A stack of boxes on a courier's exoskeleton leans forward, and something has to stand between it and his back. That is this frame.

It stands in two upright sockets, 25.4 mm in diameter, 21 deep and 110 apart. Datum: midway between their floors. The boxes' front face passes 25 mm ahead of and 145 above the datum, and leans forward by 28°. The frame touches that face from the front, and is welded there to the shelf's front rail. On its own front it carries a back plate, up to 280 mm along the slope from the shelf, and at 385 mm the two saddles of a shoulder bar, 110 apart.

The stack tips against it with 58 N m about the shelf's front edge. Nothing sharp may face the wearer's neck. Rain and sweat reach it. 100 a year.

One bent tube does the work of two posts and a crosspiece, and its round top has no corner near the neck. The sockets set 25 mm outside; I choose 6061 with a 1.2 mm wall.

Each leg rises straight from its socket, bends forward by 28° and follows the boxes. At 400 mm up the slope the two legs join in a half circle. Its radius is half their spacing, 55 mm, and I use the same radius for the lower bends, so one bending die serves all.

That is tight for a thin tube in hard temper, so it is bent over a mandrel in T4, solution-treated and aged only at room temperature, and aged in an oven to T6 afterwards. Annealed tube will not do, as ageing alone does not harden it.

At the shelf each leg takes half of 58 N m. With a section modulus of 510 mm³ that is 57 MPa, which leaves room for the softening beside the welds. It is coated together with the rack.

The part in CadQuery (millimetres):

```python
"""Back hoop. x runs to the rear and z up; the brief's datum, midway between the socket floors, lies at (78, 0, -75)."""

from math import cos, radians, sin, tan
import cadquery as cq


def polar(r, angle, x=0.0, y=0.0):
    return (x + r * cos(radians(angle)), y + r * sin(radians(angle)))


BEAM_Z = -80
STACK_LEAN, STACK_AT = 28, (53, 70)  # the boxes' lean in degrees, and the lower edge of their front face as (x, z)
HOOP_D, HOOP_WALL, HOOP_R, HOOP_X, HOOP_TOP, HOOP_FOOT = 25, 1.2, 55, 78, 400, BEAM_Z + 5


def on_stack(along, up):
    return polar(up, STACK_LEAN + 90, *polar(along, STACK_LEAN, *STACK_AT))


def up_to_x(along, x):
    return (on_stack(along, 0)[0] - x) / sin(radians(STACK_LEAN))


HOOP_KNEE = on_stack(-HOOP_D / 2, up_to_x(-HOOP_D / 2, HOOP_X))


def hoop_path():
    top, crown = on_stack(-HOOP_D / 2, HOOP_TOP), on_stack(-HOOP_D / 2, HOOP_TOP + HOOP_R)
    bend_z = HOOP_KNEE[1] - HOOP_R * tan(radians(STACK_LEAN / 2))
    bend = [polar(HOOP_R, a, HOOP_X - HOOP_R, bend_z) for a in (0, STACK_LEAN / 2, STACK_LEAN)]
    leg = [(HOOP_X, HOOP_FOOT), *bend, top]
    a = [cq.Vector(x, -HOOP_R, z) for x, z in leg]
    b = [cq.Vector(x, HOOP_R, z) for x, z in reversed(leg)]
    return cq.Wire.assembleEdges(
        [
            cq.Edge.makeLine(a[0], a[1]),
            cq.Edge.makeThreePointArc(a[1], a[2], a[3]),
            cq.Edge.makeLine(a[3], a[4]),
            cq.Edge.makeThreePointArc(a[4], cq.Vector(crown[0], 0, crown[1]), b[0]),
            cq.Edge.makeLine(b[0], b[1]),
            cq.Edge.makeThreePointArc(b[1], b[2], b[3]),
            cq.Edge.makeLine(b[3], b[4]),
        ]
    )


path = hoop_path()
d = HOOP_D
wall = HOOP_WALL

result = (
    cq.Workplane("XY", origin=(HOOP_X, -HOOP_R, HOOP_FOOT))
    .circle(d / 2)
    .circle(d / 2 - wall)
    .sweep(path)
)
```
